This body is the tilting link of a robot's wrist. Datum: where its tilt axis (y) crosses the tool axis (down). It swings between fork cheeks at y ±43.

Near side, distances from the datum: a gear cup bolts on at 24.1 through a shim, with an 11 mm spigot and six M3 on 19; a bearing of 65 outside, 7 wide, starts at 25.1; a 70 mm lip seal, 7 wide, lies outside it.

Far side: a trunnion with a 41.96 spigot and a 58 mm flange seats at 34, with four M3 on 51. The far cheek has a 4 mm groove across its top, straight above the datum; at the joint's zero a key lines it up with one in this body.

Downward: a 28 mm shaft cartridge, flange 56, seats at 38 with four M3 on 49. The last joint's housing, 79 across, seats at 52.5 with eight M4 on 71; its 60 mm gear ring reaches 3.4 inside.

A mitre pair runs in grease in the middle. Peak tilt torque is 54 N m; the tool load is 10 kg. 300 a year.

Two bores meet in one grease room, a third backs onto it, and everything here is carried at the end of the arm. That calls for a light cored casting: A356, sand cast and heat treated to T6 for the sake of its small threads, then milled from all round and painted.

The body is a barrel of 84 along the tilt axis, 80 wide, so it clears each cheek by 3 mm. A nose of 79 grows down from it to match the next housing. One L-shaped core makes the gear room and the nose's bore, and a short one makes the bearing's seat.

Between them stays a 9 mm web. It takes the cup's six M3 threads and passes the tilt torque into the body. The thin bearing's seat is bored 0.03 under 65, because its outer ring turns with the body and must not creep. The trunnion's bore and the nose's each have a rebate for an O-ring. Two M10 × 1 ports, above and behind, let grease into the gear room and old grease out.

CAD program (build123d, mm):

```python
"""Wrist body."""

import math
from functools import cache
from typing import NamedTuple
from build123d import *

UP, DOWN, FRONT, REAR, FAR, NEAR = (0, 0, 1), (0, 0, -1), (1, 0, 0), (-1, 0, 0), (0, 1, 0), (0, -1, 0)
PITCH = {3: 0.5, 4: 0.7, 5: 0.8, 6: 1, 8: 1.25, 10: 1.5, 12: 1.75, 16: 2}
DRILL_POINT = 140


class Bore(NamedTuple):
    """A round cut, depth into the face that looks along way; above clears the stock over that face."""
    at: tuple
    way: tuple
    d: float
    depth: float
    above: float = 0
    lead: float = 0  # lead-in chamfer of an H7 seat
    island: float = 0  # diameter left standing


class Pocket(NamedTuple):
    """An oblong cut w by h with corners r; without depth it is a faced flat."""
    at: tuple
    way: tuple
    w: float
    h: float
    r: float = 0
    depth: float = 0
    above: float = 0
    lead: float = 0  # lead-in chamfer of a dowel's slot


class Holes(NamedTuple):
    """Drilled holes. With a pitch they are tapped to depth; sink is a counterbore (diameter, depth)."""
    points: list
    way: tuple
    d: float
    depth: float
    pitch: float = 0
    drilled: float = 0  # depth of the tapping drill
    sink: tuple = ()
    above: float = 0
    reamed: bool = False
    point: float = DRILL_POINT


def on(way, level, spots=((0, 0),)):
    """Points on the face square to way: spots are (y, z), (x, z) or (x, y)."""
    axis = [abs(c) for c in way].index(1)
    return [(*spot[:axis], level, *spot[axis:]) for spot in spots]


def ring(count, pcd, start=None, centre=(0, 0)):
    angles = [math.radians((180 / count if start is None else start) + 360 * k / count) for k in range(count)]
    return [(centre[0] + pcd / 2 * math.cos(a), centre[1] + pcd / 2 * math.sin(a)) for a in angles]


def tapped(points, way, m, depth, drilled=0, pitch=0, **more):
    pitch = pitch or PITCH[m]
    return Holes(points, way, m, depth, pitch, drilled or depth + 3 * pitch, **more)


def mark(at, way, length, lying=False):
    """Half of a joint's zero mark: a groove for the mastering key, along the face's second axis or, lying, its first."""
    return Pocket(at, way, *(MARK_W, length)[::-1 if lying else 1], MARK_W / 2, MARK_W, 1)


def sealed_bore(at, way, d, depth):
    """The rebate for an O-ring, which the mating flange squeezes, and under it the H7 bore for that flange's pilot."""
    return Bore(at, way, d + 2 * REBATE_W, REBATE_DEPTH), Bore(shifted(at, way, -REBATE_DEPTH), way, d, depth - REBATE_DEPTH, lead=LEAD / 2)


def shifted(point, way, by):
    return tuple(p + by * w for p, w in zip(point, way))


FLANGE_L = 121.5
STOCK, DRAFT, PRINT = 3, 1.2, 25  # castings: machining stock, draft, length of core prints
MARK_W = 4  # at each joint's zero two grooves line up and take a key; that fixes the motor's turn, and its encoder gives the rest
LEAD = 0.8
REBATE_W = 2
REBATE_DEPTH = 1.2
PLUG_M = 10
PLUG_PITCH = 1
SPLINE_D = 60
CUP_DEPTH = 21.4
CUP_BORE = 11
CUP_PCD = 19
CUP_N = 6
FRICTION_SHIM = (CUP_BORE + 0.2, 27, 1)
JOURNAL_BEARING_D = 50  # bore
JOURNAL_BEARING_OD = 65  # outer diameter
JOURNAL_BEARING_B = 7  # width
B6810 = (JOURNAL_BEARING_D, JOURNAL_BEARING_OD, JOURNAL_BEARING_B)
WRIST_SEAL = (60, 70, 7)
FORK_WIDTH = 160
SLOT_HALF = 43
SIDES = ((NEAR, -1), (FAR, 1))
WRIST_D, WRIST_HALF, NOSE_D, WRIST_ROOM = 84, SLOT_HALF - 3, 79, 42
J5_SEAT = 46.5
WRIST_WEB = 9
JOURNAL_FIT = 0.03  # the seat of its bearing's outer ring is bored to N7
JOURNAL = J5_SEAT - CUP_DEPTH
J5_FACE = JOURNAL - FRICTION_SHIM[2]
TRUNNION_D = 58
TRUNNION_FLANGE = (34, 41.5)
TRUNNION_PCD = 51
NOSE_END = 52.5
NOSE_PCD = 71
NOSE_SCREWS = 8
CARTRIDGE_D = 28
CARTRIDGE_SPAN = (38, 42)
CARTRIDGE_PCD = 49
WRIST_SIDES = [Bore((0, s * WRIST_HALF, 0), way, 2 * NOSE_END, 0, above=STOCK + 2) for way, s in SIDES]
SEAL_SEAT = Bore(WRIST_SIDES[0].at, NEAR, WRIST_SEAL[1], WRIST_SEAL[2], lead=0.5)
JOURNAL_SEAT = Bore((0, WRIST_SEAL[2] - WRIST_HALF, 0), NEAR, B6810[1] - JOURNAL_FIT, WRIST_HALF - WRIST_SEAL[2] - JOURNAL, lead=0.5)
J5_RECESS = Bore((0, -JOURNAL, 0), NEAR, B6810[1] - 4, FRICTION_SHIM[2])
J5_PILOT = Holes([(0, -J5_FACE, 0)], NEAR, CUP_BORE, WRIST_WEB + 2, reamed=True)
J5_TAPS = tapped(on(NEAR, -J5_FACE, ring(CUP_N, CUP_PCD, 0)), NEAR, 3, WRIST_WEB + 1, WRIST_WEB + 2.5)
TRUNNION_RECESS = Bore(WRIST_SIDES[1].at, FAR, TRUNNION_D + 1, WRIST_HALF - TRUNNION_FLANGE[0])
TRUNNION_REBATE, TRUNNION_BORE = sealed_bore((0, TRUNNION_FLANGE[0], 0), FAR, WRIST_ROOM, TRUNNION_FLANGE[0] + J5_FACE - WRIST_WEB)
NOSE_FACE = Bore((0, 0, -NOSE_END), DOWN, NOSE_D + 6, 0, above=STOCK + 6)
NOSE_REBATE, NOSE_BORE = sealed_bore(NOSE_FACE.at, DOWN, SPLINE_D, NOSE_END - CARTRIDGE_SPAN[0])
CARTRIDGE_BORE = Bore((0, 0, -CARTRIDGE_SPAN[0]), DOWN, CARTRIDGE_D, CARTRIDGE_SPAN[0] - 14, lead=0.5)
TRUNNION_TAPS = tapped(on(FAR, TRUNNION_FLANGE[0], ring(4, TRUNNION_PCD)), FAR, 3, 8)
CARTRIDGE_TAPS = tapped(on(DOWN, -CARTRIDGE_SPAN[0], ring(4, CARTRIDGE_PCD)), DOWN, 3, 7)
NOSE_TAPS = tapped(on(DOWN, -NOSE_END, ring(NOSE_SCREWS, NOSE_PCD)), DOWN, 4, 9.5)
WRIST_PORTS = [tapped([shifted((0, 0, 0), way, WRIST_D / 2)], way, PLUG_M, 13, 24, PLUG_PITCH, sink=(16, 2), above=1) for way in (UP, REAR)]  # grease for the mitre pair, in and out
WRIST_MARK = mark((0, WRIST_HALF, WRIST_D / 2), FAR, 10)
WRIST_CUTS = [*WRIST_SIDES, SEAL_SEAT, JOURNAL_SEAT, J5_RECESS, J5_PILOT, J5_TAPS, TRUNNION_RECESS, TRUNNION_REBATE, TRUNNION_BORE, WRIST_MARK, TRUNNION_TAPS,
              NOSE_FACE, NOSE_REBATE, NOSE_BORE, CARTRIDGE_BORE, CARTRIDGE_TAPS, NOSE_TAPS, *WRIST_PORTS]
LOW = (Align.CENTER, Align.CENTER, Align.MIN)
HIGH = (Align.CENTER, Align.CENTER, Align.MAX)


def plane(at, way):
    """The plane through a point that looks along way, with x along X where it can be."""
    return Plane(at, x_dir=FAR if way[0] else FRONT, z_dir=way)


def outline(points, radius=0, at=Plane.XY):
    """A polygon with rounded corners."""
    with BuildSketch() as sketch:
        Polygon(*points, align=None)
        if radius:
            fillet(sketch.vertices(), radius)
    return at * sketch.sketch


def turned(profile, at=Plane.XY):
    """The solid of a profile of (radius, z) about the plane's normal."""
    with BuildPart(mode=Mode.PRIVATE) as part:
        with BuildSketch(Plane.XZ):
            Polygon(*profile, align=None)
        revolve(axis=Axis.Z)
    return at * part.part


def roof(pull, way, start, end, reach):
    """A slab from start to end along way, thinning with draft to both sides of the parting."""
    fall = reach * math.tan(math.radians(DRAFT))
    at = Plane((0, 0, 0), x_dir=pull, z_dir=Vector(pull).cross(Vector(way)))
    with BuildPart(mode=Mode.PRIVATE) as part:
        extrude(outline([(0, start), (reach, start + fall), (reach, end - fall), (0, end), (-reach, end - fall), (-reach, start + fall)], at=at), amount=500, both=True)
    return part.part


def blend(part, *others, radius):
    """Adds solids to the part being built, and fillets the corners that they make with it."""
    before = part.part
    add(list(others))
    if radius:
        fillet(new_edges(before, *others, combined=part.part), radius)


def cutter(cut):
    """The room that a Bore, a Pocket or one of the Holes takes, with its face on z = 0."""
    if isinstance(cut, Pocket):
        with BuildPart(mode=Mode.PRIVATE) as room:
            with BuildSketch(Plane.XY.offset(-cut.depth)):
                if not cut.r:
                    Rectangle(cut.w, cut.h)
                elif 2 * cut.r < min(cut.w, cut.h):
                    RectangleRounded(cut.w, cut.h, cut.r)
                else:
                    SlotOverall(max(cut.w, cut.h), 2 * cut.r, rotation=90 * (cut.h > cut.w))
            extrude(amount=cut.depth + cut.above)
            if cut.lead:
                with BuildSketch():
                    SlotOverall(max(cut.w, cut.h) + 2 * cut.lead, 2 * (cut.r + cut.lead), rotation=90 * (cut.h > cut.w))
                extrude(amount=-cut.lead, taper=45)
        return room.part
    r = cut.d / 2
    if isinstance(cut, Bore):
        mouth = [(r, -cut.lead), (r + cut.lead, 0)] if cut.lead else [(r, cut.above)]
        return turned([(cut.island / 2, -cut.depth), (r, -cut.depth), *mouth, (cut.island / 2, cut.above)])
    drill, deep = (round(cut.d - cut.pitch, 1) / 2, cut.drilled) if cut.pitch else (r, cut.depth)
    point = drill / math.tan(math.radians(cut.point / 2)) * (drill < 12.5)
    thread = [(drill, -cut.depth), (r, -cut.depth)] if cut.pitch else []
    mouth = [(r, -cut.sink[1]), (cut.sink[0] / 2, -cut.sink[1]), (cut.sink[0] / 2, cut.above)] if cut.sink else [(r, cut.above)]
    return turned([(0, -deep - point), (drill, -deep), *thread, *mouth, (0, cut.above)])


def machine(*cuts):
    """Takes the cuts out of the part being built."""
    for cut in cuts:
        tool = cutter(cut)
        add([plane(at, cut.way) * tool for at in (cut.points if isinstance(cut, Holes) else [cut.at])], mode=Mode.SUBTRACT)


@cache
def wrist_outside():
    with BuildPart(mode=Mode.PRIVATE) as nose:
        Cylinder(NOSE_D / 2, FLANGE_L, align=HIGH)
        add(roof(FRONT, UP, -NOSE_END - STOCK - 1, 0, NOSE_D), mode=Mode.INTERSECT)
    with BuildPart() as body:
        Cylinder(WRIST_D / 2, FORK_WIDTH, rotation=(90, 0, 0))
        blend(body, nose.part, radius=4)
        add(roof(FRONT, FAR, -WRIST_HALF - STOCK - 1, WRIST_HALF + STOCK + 1, NOSE_D), mode=Mode.INTERSECT)
    return body.part


@cache
def wrist_cores():
    """The gear room with the nose's bore, and the seat of the journal bearing."""
    floor, mouth = WRIST_WEB - J5_FACE + STOCK, CARTRIDGE_SPAN[0] + STOCK
    seats = ((WRIST_ROOM, (0, floor, 0), FAR, WRIST_HALF - floor), (SPLINE_D, (0, 0, -mouth), DOWN, NOSE_END - mouth), (B6810[1], (0, -JOURNAL - STOCK, 0), NEAR, WRIST_HALF - JOURNAL - STOCK))
    plugs = []
    for d, start, way, length in seats:
        with BuildPart(mode=Mode.PRIVATE) as plug:
            Cylinder(d / 2 - STOCK, length + PRINT, align=LOW)
            fillet(plug.faces().sort_by(Axis.Z)[0].edges(), STOCK)
        plugs.append(plane(start, way) * plug.part)
    with BuildPart() as core:
        Cylinder(CARTRIDGE_D / 2 - STOCK, NOSE_END, align=HIGH)
        add(plugs[:2])
    return [core.part, plugs[2]]


outside = wrist_outside()
cores = wrist_cores()
cuts = WRIST_CUTS

with BuildPart(mode=Mode.PRIVATE) as part:
    add(outside)
    for core in cores:
        add(core, mode=Mode.SUBTRACT)
    machine(*cuts)

result = part.part
```
